A vertical guide post in a test tank is tied to a welded steel tower by horizontal 40 × 40 mm tubes, and this part joins one tube to the post; 14 are needed a year. Measured horizontally from the centre of the post's slot, the post's edge lies at 15 mm and the tube's end at 23 mm; the part lies against the tube's side, 3 mm proud of the post's face, an aluminium shim of nominally 3 mm, made to suit, fills the gap between part and post, and two M6 screws pass through both and enter the slot 18 mm above and below the tube's axis. The post must be adjustable by 4 mm along the tube and come away with its screws only loosened, while the joint holds 250 N horizontally, permanently in fresh water.

The part is welded to a steel tube and coated with the tower, so it is S235 plate, 6 mm thick, cut on the laser. It needs no bend, because the tube's side already lies parallel to the post's face.

The plate is 70 × 60 mm. It laps 37 mm of the tube, and its height leaves 10 mm above and below the tube for the weld.

Two 7 mm slots run along the tube and open toward the post. They allow the 4 mm of adjustment, and the post can be drawn out sideways once the screws are loose.

The load acts along the slots, so friction must hold it. Two M6 screws at about 4 kN each, with a friction of 0.15, hold 1200 N against the 250 N asked.

The part in FreeCAD (millimetres):

```python
"""Strut pad."""

import FreeCAD as App
import Part
from FreeCAD import Vector

PLATE_R = 5  # corners of cut plates
ADJUST = 4
PAD_L = 70
PAD_H = 60
PAD_T = 6
PAD_NOSE = 10
PAD_SLOT = 7
PAD_SCREWS = [(0, -18), (0, 18)]


def make_strut_pad():
    """Lapped on the strut's side; its slots are open toward the post."""
    pad = Part.makeBox(PAD_L, PAD_H, PAD_T, Vector(-PAD_NOSE, -PAD_H / 2, 0))
    corners = [e for e in pad.Edges if e.BoundBox.ZLength > PAD_T / 2]
    pad = pad.makeFillet(PLATE_R, corners)

    r = PAD_SLOT / 2
    slots = []
    for x, y in PAD_SCREWS:
        start = x - 2 * PAD_NOSE
        end = x + ADJUST
        a = Vector(start, y - r, 0)
        b = Vector(end, y - r, 0)
        c = Vector(end, y + r, 0)
        d = Vector(start, y + r, 0)
        wire = Part.Wire([
            Part.LineSegment(a, b).toShape(),
            Part.Arc(b, Vector(end + r, y, 0), c).toShape(),
            Part.LineSegment(c, d).toShape(),
            Part.LineSegment(d, a).toShape(),
        ])
        slots.append(Part.Face(wire).extrude(Vector(0, 0, PAD_T)))
    return pad.cut(slots)


result = make_strut_pad()
Part.show(result)
```
